This cover is the backbone of a pool robot's lift-off top, in sun and chlorinated water, 40,000 a year. From the centre of the base's top face, z up, it locates in a well 252 x 190 mm and presses six filter posts at x = -90, 0, 90, y = ±85, z = -6. A sealed unit hangs from it by screws at (±50, ±59.5, 69); its nozzles leave along x at z = 2, 43 mm in radius and humped to 54 above, and its 70 mm flange, with three ears at 40.5 mm radius, shows at (-15, 0, 114). Side shells screw on at (±48, ±108, 6.5) and, with two handles, at (±97, ±57, 76.6); their seam is 95 mm out and leans in by 0.255. Reed sensors sit at (±137, -63, 11), end panels rest at x = ±153, and a 14 x 4 mm cord eye stands at x = 45. Eye or one handle lifts 130 N.

Everything in the top hangs on this part, so it is one ASA moulding, which stands sunlight, with 3 mm walls. A leaning hood follows the shells' seam. A brim at its foot carries the sensors and the rests for the end panels.

The hood's top steps down by 38 mm at each end, which makes room for fingers under the handles. Cheeks close the sides of these recesses. Eight small holes in their floors let the air out as the robot sinks.

A 6 mm lip enters the well. Its tip is bevelled, so a top set down 1.5 mm aside still finds its way. Six ribs inside reach down to the filter's posts.

The sealed unit goes in from below, so the nozzle arches and the slots for the sensor leads are open downward. That also lets the mould's core form them without slides. Four bosses from the roof, braced by ribs, take the unit's screws.

The part in build123d (millimetres):

```python
"""Deck. Z is measured from the pool floor; the base's top face, the brief's datum, lies at PLINTH_Z."""

import functools
import math
from build123d import *

WALL = 3
THIN = 2.5
DRY_WALL = 3  # walls of the sealed unit
DRAFT = 1
BIG_PILOT = 3.1
BIG_CLEAR = 4.3
BIG_BOSS = 8.4
SMALL_PILOT = 2.3
SMALL_BOSS = 6.6
PLINTH_Z = 124
WELL_LEAD = 2
FILTER_GRIP_Y = 85
FILTER_POSTS = ((-90, 12), (0, 20), (90, 12))  # where the deck holds the filter down: x and half length
SEAM_Y, SEAM_Z, LEAN = 93, 132, 0.255
ROOF_TOP, ROOF_END, ROOF_CORNER = (240.5, 395), (-89, 83, 250), 20
LOW_LUG, LOW_LUG_Z, TOP_LUG, TOP_LUG_Z = (48, 108), 128, (97, 57), 200.6
DECK_Z, DECK_X, GRIP_Z, GRIP_X = 238, 57, 200, 68
HOOD_X, HOOD_RAKE, HOOD_R, HOOD_LIP, HOOD_BRIM = 126, 0.133, 16, 6, (150, 100)
DECK_SCREW = (50, 59.5)
VENT_X, VENT_YS = 75, (-42, -14, 14, 42)
EYE_X = 45
EYE_W = 14
EYE_T = 4
HANDLE_X = 83.5
PANEL_FOOT = 132.5
PANEL_RESTS = (70, -84)
WINDOW_Y = -70
SENSOR_X = 137
SENSOR_Z = 135
SENSOR_PITCH = 28
SENSOR_Y = WINDOW_Y + 7  # a magnet in the end panel, at WINDOW_Y, faces one end of the reed
JET_Z = 126
SLEEVE_HUMP = 54
TROUGH_R = 43.7
BOX_RIM = 190
KNOB_X = -15
FLANGE_D = 70
EAR_R = 40.5
EAR_D = 11


def tan(degrees):
    return math.tan(math.radians(degrees))


def corners(x, y):
    return [(sx * x, sy * y) for sx in (-1, 1) for sy in (-1, 1)]


def seam(z):
    """Half the width between the shells at a height."""
    return SEAM_Y - LEAN * (z - SEAM_Z)


def roof_x(z, inset=0.0):
    """Where the skin of an end panel lies at a height."""
    x, centre, radius = ROOF_END
    return x + math.sqrt((radius - inset) ** 2 - (z - centre) ** 2)


def slab(x0, x1, y0, y1, z0, z1):
    return Solid.make_box(x1 - x0, y1 - y0, z1 - z0, Plane(origin=(x0, y0, z0)))


def peg(d0, d1, z0, z1):
    """A round pin along Z, d0 across at z0 and d1 at z1."""
    if z1 < z0:
        d0, d1, z0, z1 = d1, d0, z1, z0
    return Solid.make_cylinder(d0 / 2, z1 - z0, Plane.XY.offset(z0)) if d0 == d1 else Solid.make_cone(d0 / 2, d1 / 2, z1 - z0, Plane.XY.offset(z0))


def boss(d, tip, root):
    """A screw boss, d across at its tip, drafted toward its root."""
    return peg(d, d + 2 * tan(0.65) * abs(root - tip), tip, root)


def spun(*points):
    """A body of revolution about Z from (radius, z) points."""
    return Solid.revolve(Face(Wire.make_polygon([(r, 0, z) for r, z in points])), 360, Axis.Z)


def pilot(d, mouth, floor, draft=0.65):
    """A cored hole with a lead-in at its mouth."""
    lead = math.copysign(0.4, floor - mouth)
    return spun((0, mouth), (d / 2 + 0.4, mouth), (d / 2, mouth + lead), (d / 2 - tan(draft) * abs(floor - mouth - lead), floor), (0, floor))


def rib(x0, x1, y0, y1, tip, root, draft=0.6):
    """A rib along Z with these sizes at its tip, drafted toward its root."""
    grow = tan(draft) * abs(root - tip)
    return Solid.make_loft([Wire.make_polygon([(x0 - g, y0 - g, z), (x1 + g, y0 - g, z), (x1 + g, y1 + g, z), (x0 - g, y1 + g, z)]) for g, z in ((0, tip), (grow, root))], True)


def tapered(sketch, z0, z1, draft=DRAFT):
    """A sketch at z0, drawn up or down to z1 and narrowing on the way."""
    face = sketch.faces()[0]
    face = face if face.normal_at().Z > 0 else -face
    solid = Solid.extrude_taper(face, (0, 0, abs(z1 - z0)), draft) if draft else Solid.extrude(face, (0, 0, abs(z1 - z0)))
    return (solid if z1 > z0 else solid.mirror(Plane.XY)).translate((0, 0, z0))


def rounded(x, y, radius):
    """A rounded rectangle from its half sizes."""
    with BuildSketch() as outline:
        RectangleRounded(2 * x, 2 * y, radius)
    return outline.sketch


def across(points, y0, y1, radii=None):
    """An outline of (x, z) points drawn along Y; radii rounds the corners with those numbers."""
    with BuildPart() as prism:
        with BuildSketch(Plane.XZ.offset(-y1)) as outline:
            with BuildLine():
                Polyline(*points, close=True)
            make_face()
            for k, radius in (radii or {}).items():
                fillet(outline.vertices().sort_by_distance(points[k])[0], radius)
        extrude(amount=y1 - y0, dir=(0, -1, 0))
    return prism.part


def crest(top, end, corner, y, floor):
    """The side outline of the top at y: a crowned roof, two curved ends and round shoulders."""
    with BuildSketch(Plane.XZ.offset(-y)) as outline:
        with Locations((0, floor)):
            Rectangle(600, 400, align=(Align.CENTER, Align.MIN))
        with Locations((0, top[0] - top[1])):
            Circle(top[1], mode=Mode.INTERSECT)
        for side in (-1, 1):
            with Locations(Location((side * end[0], end[1]), -90)):
                Circle(end[2], mode=Mode.INTERSECT)
        fillet(outline.vertices().sort_by(Axis.Y)[-2:], corner)
    return outline.sketch.faces()[0]


ALONG_X = Plane.YZ.location  # turns Z into +X, and Y up
JET = Pos(0, 0, JET_Z) * ALONG_X
KNOB = Pos(KNOB_X, 0, 0)


@functools.cache
def roof(inset):
    """The body whose skin the handles and end panels are cut from."""
    face = crest((ROOF_TOP[0] - inset, ROOF_TOP[1] - inset), (*ROOF_END[:2], ROOF_END[2] - inset), ROOF_CORNER - inset, -110, 95)
    return Solid.extrude(face, (0, 220, 0))


def hump(radius, height, z):
    """The sleeve's section at a station of the jet: round below, and raised above."""
    return Wire([Edge.make_three_point_arc((-radius, 0, z), (0, -radius, z), (radius, 0, z)),
                 Edge.make_bezier((radius, 0, z), (radius, height * 4 / 3, z), (-radius, height * 4 / 3, z), (-radius, 0, z))])


def sleeve_notch():
    """The arch in each end wall of the deck."""
    with BuildPart() as notch:
        add(Solid.extrude(Face(hump(TROUGH_R, SLEEVE_HUMP + 1, 100)), (0, 0, 100)))
        add(slab(-TROUGH_R, TROUGH_R, -30, 0, 100, 200))
    return JET * notch.part


@functools.cache
def hood_body(inset):
    """The deck with its leaning walls and the two grip recesses."""
    with BuildPart() as body:
        for z in (PLINTH_Z, DECK_Z + 5):
            with BuildSketch(Plane.XY.offset(z)):
                RectangleRounded(2 * (HOOD_X - HOOD_RAKE * (z - PLINTH_Z) - inset), 2 * (seam(z) - 0.3 - 1.03 * inset), HOOD_R - inset)
        loft(ruled=True)
        top, floor = DECK_Z - inset, GRIP_Z - inset
        add(across([(-140, 100), (140, 100), (140, floor), (GRIP_X - 0.8 * inset, floor), (DECK_X - 0.8 * inset, top), (0.8 * inset - DECK_X, top), (0.8 * inset - GRIP_X, floor), (-140, floor)],
                   -110, 110, {3: 4 + inset, 4: 4 - inset, 5: 4 - inset, 6: 4 + inset}), mode=Mode.INTERSECT)
    return body.part


def eared(grow):
    with BuildSketch() as outline:
        Circle(FLANGE_D / 2 + grow)
        with PolarLocations(EAR_R - 5, 3):
            SlotCenterToCenter(10, EAR_D + 2 * grow)
        fillet([v for v in outline.vertices() if abs(math.hypot(v.X, v.Y) - FLANGE_D / 2 - grow) < 0.01], 2.5 - grow)
    return outline.sketch


def cable_slots():
    """Open from below and through the brim's edge, so that a sensor's lead is laid in with its plug on."""
    return [Pos(0, SENSOR_Y) * end * rib(HOOD_X - 8, HOOD_BRIM[0] + 1, -2, 2, SENSOR_Z + 6, PLINTH_Z - HOOD_LIP - 1) for end in (Rot(0, 0, 0), Rot(0, 0, 180))]


ends = [Rot(0, 0, 0), Rot(0, 0, 180)]
side = seam(PLINTH_Z) - 0.3
with BuildPart() as deck:
    add(hood_body(0))
    add(tapered(rounded(*HOOD_BRIM, 24), PLINTH_Z, PLINTH_Z + THIN))
    for s in (-1, 1):  # cheeks that close the grip recesses
        cheek = across([(DECK_X - 2, GRIP_Z - 1), (HANDLE_X - 0.5, GRIP_Z - 1), (HANDLE_X - 1, DECK_Z - 6.5), (DECK_X - 2, DECK_Z - 1)], -70, 70)
        add([end * (cheek & rib(40, 90, s * 64.4 - 0.9, s * 64.4 + 0.9, DECK_Z, GRIP_Z - 1)) for end in ends])
    for y in PANEL_RESTS:  # the end panels hang against these
        rest = rib(HOOD_X - 10, roof_x(PANEL_FOOT - 1, WALL), y - 1.2, y + 1.2, PANEL_FOOT + 5, PLINTH_Z) & roof(WALL)
        add([rest, rest.mirror(Plane.YZ)])
    ear_z = LOW_LUG_Z + THIN
    with Locations([end * Pos(x, 0) for end in ends for x in (-LOW_LUG[0], LOW_LUG[0])]):  # ears for the shells
        add([rib(-1.1, 1.1, side - 8, LOW_LUG[1] - 2.5, ear_z + 13, ear_z), Pos(0, LOW_LUG[1]) * boss(BIG_BOSS, ear_z + 14, ear_z), rib(-1.1, 1.1, side - 8, HOOD_BRIM[1] - 0.1, ear_z, PLINTH_Z + 1)])
        add(Pos(0, LOW_LUG[1]) * pilot(BIG_PILOT, ear_z, ear_z + 14), mode=Mode.SUBTRACT)
    add(hood_body(WALL), mode=Mode.SUBTRACT)
    knee, slim = PLINTH_Z - HOOD_LIP + WELL_LEAD, (HOOD_LIP - WELL_LEAD) * tan(4)  # a lip with a lead-in enters the well
    add([tapered(rounded(HOOD_X, side, HOOD_R), PLINTH_Z, knee, 4), tapered(rounded(HOOD_X - slim, side - slim, HOOD_R - slim), knee, PLINTH_Z - HOOD_LIP, 30)])
    add(tapered(rounded(HOOD_X - WALL + 0.1, side - 1.03 * WALL + 0.1, HOOD_R - WALL + 0.1), PLINTH_Z - HOOD_LIP, PLINTH_Z, 0.6), mode=Mode.SUBTRACT)
    add([end * sleeve_notch() for end in ends] + cable_slots(), mode=Mode.SUBTRACT)
    within = hood_body(WALL / 2) + slab(-HOOD_X + HOOD_R, HOOD_X - HOOD_R, 0, side - 1, 100, PLINTH_Z)
    pressers = [rib(x - 0.8, x + 0.8, FILTER_GRIP_Y - 3.5, side - 2, PLINTH_Z - HOOD_LIP, 175) & within for x, half in FILTER_POSTS]  # they hold the filter down
    add([end * presser for end in ends for presser in pressers])
    hung = BOX_RIM + DRY_WALL
    for x, y in corners(*DECK_SCREW):  # posts that the sealed unit hangs on
        add([(Pos(x, y) * boss(BIG_BOSS, hung, DECK_Z)) & hood_body(WALL / 2), (Pos(x, y + math.copysign(14, y)) * rib(-0.8, 0.8, -11, 11, hung + 4, DECK_Z)) & hood_body(WALL / 2)])
    with Locations(corners(*DECK_SCREW)):
        add([pilot(BIG_PILOT, hung, hung + 14), peg(3.6, 4.2, hung + 14, DECK_Z)], mode=Mode.SUBTRACT)
    with Locations([(s * SENSOR_X, SENSOR_Y + k * SENSOR_PITCH / 2) for s in (-1, 1) for k in (-1, 1)]):
        add(boss(SMALL_BOSS, SENSOR_Z, PLINTH_Z + 1))
        add(pilot(SMALL_PILOT, SENSOR_Z, PLINTH_Z + 2), mode=Mode.SUBTRACT)
    add(KNOB * tapered(eared(0.6), DECK_Z - 4, DECK_Z + 1, 0), mode=Mode.SUBTRACT)
    add(slab(EYE_X - EYE_W / 2 - 0.15, EYE_X + EYE_W / 2 + 0.15, -EYE_T / 2 - 0.15, EYE_T / 2 + 0.15, DECK_Z - WALL, DECK_Z), mode=Mode.SUBTRACT)
    with Locations([(s * VENT_X, y) for s in (-1, 1) for y in VENT_YS]):  # they let the air out as it sinks
        add(peg(2.4, 2.4, GRIP_Z - 4, GRIP_Z + 1), mode=Mode.SUBTRACT)
    with Locations(corners(*TOP_LUG)):  # seats for the shells' lugs
        add(peg(BIG_BOSS, BIG_BOSS, GRIP_Z - 1, TOP_LUG_Z))
        add(peg(BIG_CLEAR, BIG_CLEAR, GRIP_Z - 4, GRIP_Z + 1), mode=Mode.SUBTRACT)

result = deck.part
```
